- Closes the open back of a robot's elbow, over wires, plugs and a motor's tail.
- Datum: the elbow's flat back face; heights from the roll axis.
- The face runs from 54 above to 80 below. It is 88 wide, and 72 wide in its lower part.
- M3 threads in the face: 35 up at ±38.5, and 71 down at ±30.
- Behind the face the motor tail stands out 6.5, between 35 and 69 down. Fittings hang from a plate above the top edge, in a row up to 64 wide, and stand out 14.
- The elbow swings about an axis 52 in front of the face; a fixed wall lies 120 from that axis.
- Indoors, hand contact, no load. Flame-retardant. Taken off for service.
- Quantity: 1,500 a year.

This is a light shell with rounded edges, needed 1,500 times a year, so I mould it in flame-retardant PC-ABS. The wall is 2.5 mm, and the sides lean 3° to leave the mould.

It is 22 mm deep over the fittings and plugs, which leaves 19.5 mm inside against the 14 they need. From 57 mm below the roll axis the back slopes down to about 7 mm at the lower edge. The motor tail still clears it, and the lower corner swings at about 100 mm, well inside the wall at 120.

A gap 15 mm high in the top wall lets the fittings pass as the cover slides on. It is 67 mm wide at the rim and narrows to 66 at its closed end, which leaves a row up to 64 wide at least 1 mm on each side. A gap only 64 wide at the rim would narrow to 63, and the row could catch. The four screws sit in recesses that run out to the edge, with their seats 4 mm above the rim. Short screws then reach the elbow, and no head stands out.

CAD program (CadQuery, mm):

```python
"""Elbow cover."""

import math
import cadquery as cq

COVER_DRAFT = 3
CLEARANCE = {2: 2.4, 3: 3.4, 4: 4.5, 5: 5.5, 8: 9}
COVER_WALL = 2.5
RECESS_R = 4
ELBOW_HALF = 44
ELBOW_TOP = 54
ELBOW_BEVEL = 9
BULGE_HALF, BULGE_DEPTH, BULGE_BEVEL = 36, 80, 6
ELBOW_COVER_DEPTH, ELBOW_COVER_SEAT = 22, 4
ELBOW_SCREWS = [(z, s * y) for s in (-1, 1) for z, y in ((35, 38.5), (-71, 30))]


def lean(height, degrees):
    return height * math.tan(math.radians(degrees))


def polar(radius, degrees):
    return cq.Vector(radius * math.cos(math.radians(degrees)), radius * math.sin(math.radians(degrees)), 0)


def hull(circles, grow=0):
    """Arcs and tangents anticlockwise round circles (x, y, radius); a negative radius is a hollow."""
    rounds = [(cq.Vector(x, y, 0), r + grow) for x, y, r in circles]
    pairs = list(zip(rounds, rounds[1:] + rounds[:1]))
    normals = [math.degrees(math.atan2((b - a).y, (b - a).x) - math.acos((ra - rb) / (b - a).Length)) for (a, ra), (b, rb) in pairs]
    first = rounds[0][0] + polar(rounds[0][1], normals[-1])
    outline = cq.Workplane("XY").moveTo(first.x, first.y)
    for k, ((a, ra), (b, rb)) in enumerate(pairs):
        start, end = normals[k - 1], normals[k]
        turn = (end - start) % 360 if ra > 0 else -((start - end) % 360)
        middle, leave, reach = a + polar(ra, start + turn / 2), a + polar(ra, end), b + polar(rb, end)
        outline = outline.threePointArc((middle.x, middle.y), (leave.x, leave.y)).lineTo(reach.x, reach.y)
    return outline.close().val()


def cornered(corners, grow=0):
    """An anticlockwise polygon with rounded corners (x, y, radius)."""
    points, circles = [cq.Vector(x, y, 0) for x, y, _ in corners], []
    for k, point in enumerate(points):
        into, onward = (point - points[k - 1]).normalized(), (points[(k + 1) % len(points)] - point).normalized()
        bend = math.copysign(1, into.cross(onward).z)
        radius = bend * max(corners[k][2] + bend * grow, 0.8)
        centre = point + (into + onward).cross(cq.Vector(0, 0, 1)) * ((grow - radius) / (1 + into.dot(onward)))
        circles.append((centre.x, centre.y, radius))
    return hull(circles)


def oblong(x0, x1, y0, y1, radius):
    corners = [(x0, y0, radius), (x1, y0, radius), (x1, y1, radius), (x0, y1, radius)]
    return lambda grow=0: cornered(corners, grow)


def lofted(outline, levels):
    """A solid through an outline at levels (height, growth)."""
    wires = [outline(grow).moved(cq.Location(cq.Vector(0, 0, height))) for height, grow in levels]
    return cq.Workplane(obj=cq.Solid.makeLoft(wires, True))


def slab(wire, half):
    """An outline on XZ, extruded to half on each side."""
    profile = wire.moved(cq.Plane.named("XZ", origin=(0, half, 0)).location)
    return cq.Workplane(obj=cq.Solid.extrudeLinear(profile, [], cq.Vector(0, -2 * half, 0)))


def rod(x, y, diameter, low, high, draft):
    """A round that has its diameter at high, and grows by the draft toward low."""
    return cq.Solid.makeCone(diameter / 2 + lean(high - low, draft), diameter / 2, high - low, cq.Vector(x, y, low))


def notch(x, y, radius):
    """A screw's boss or recess, which runs out to the edge."""
    return lambda grow=0: hull([(x, y, radius), (x, y + math.copysign(12, y), radius + 1)], grow)


def eaves(body):
    """The edges round the faces that look up."""
    edges = [edge for face in body.faces().vals() if face.normalAt().z > 0.3 for edge in face.Edges()]
    return [edge for edge in edges if sum(edge.isSame(other) for other in edges) == 1]


def elbow_section(grow=0):
    """The elbow seen from behind, x upward."""
    half = [(-BULGE_DEPTH, BULGE_HALF - BULGE_BEVEL), (BULGE_BEVEL - BULGE_DEPTH, BULGE_HALF), (1 - ELBOW_TOP, BULGE_HALF),
            (ELBOW_BEVEL - ELBOW_TOP, ELBOW_HALF), (ELBOW_TOP - ELBOW_BEVEL, ELBOW_HALF), (ELBOW_TOP, ELBOW_HALF - ELBOW_BEVEL)]
    return cornered([(x, -y, 6) for x, y in half] + [(x, y, 6) for x, y in half[::-1]], grow)


def crowned(outline, crown, edge, wall):
    """A dish whose top follows the corners (x, z, radius) of a crown, from the upper edge to the lower."""
    levels = (-1 if wall else 0, max(z for _, z, _ in crown) + 1)
    side = cornered([(crown[-1][0], -9, 3), (crown[0][0], -9, 3), *crown], -wall)
    dish = lofted(outline, [(z, -wall - lean(z, COVER_DRAFT)) for z in levels]).intersect(slab(side, 60))
    return dish.newObject(eaves(dish)).fillet(edge - wall)


def cover_forms(form, room, screws, seat_height, wall):
    """Adds the screws' recesses, bosses and holes."""
    for x, y in screws:
        form = form.cut(lofted(notch(x, y, RECESS_R), [(seat_height, -0.3), (seat_height + 30, 0.8)]))
        room = room.cut(lofted(notch(x, y, RECESS_R + wall - 0.7), [(-2, 0), (28, 1)]))
    for x, y in screws:
        room = room.union(cq.Workplane(obj=rod(x, y, CLEARANCE[3], -1, seat_height, 1)))
    return form, room


def elbow_cover_forms():
    crown = [(70, ELBOW_COVER_DEPTH, 3), (1 - ELBOW_TOP - 4, ELBOW_COVER_DEPTH, 10), (-BULGE_DEPTH - 5, 4, 3)]  # it falls away under the motor bulge
    outside, inside = (crowned(elbow_section, crown, 4, wall) for wall in (0, COVER_WALL))
    form, room = cover_forms(outside, inside, ELBOW_SCREWS, ELBOW_COVER_SEAT, COVER_WALL)
    return form, room.union(lofted(oblong(46, 60, -33.5, 33.5, 1), [(-1, 0), (15, -0.5)]))  # the user plate's fittings pass here, 1 clear on each side


form, room = elbow_cover_forms()

result = form.cut(room)
```
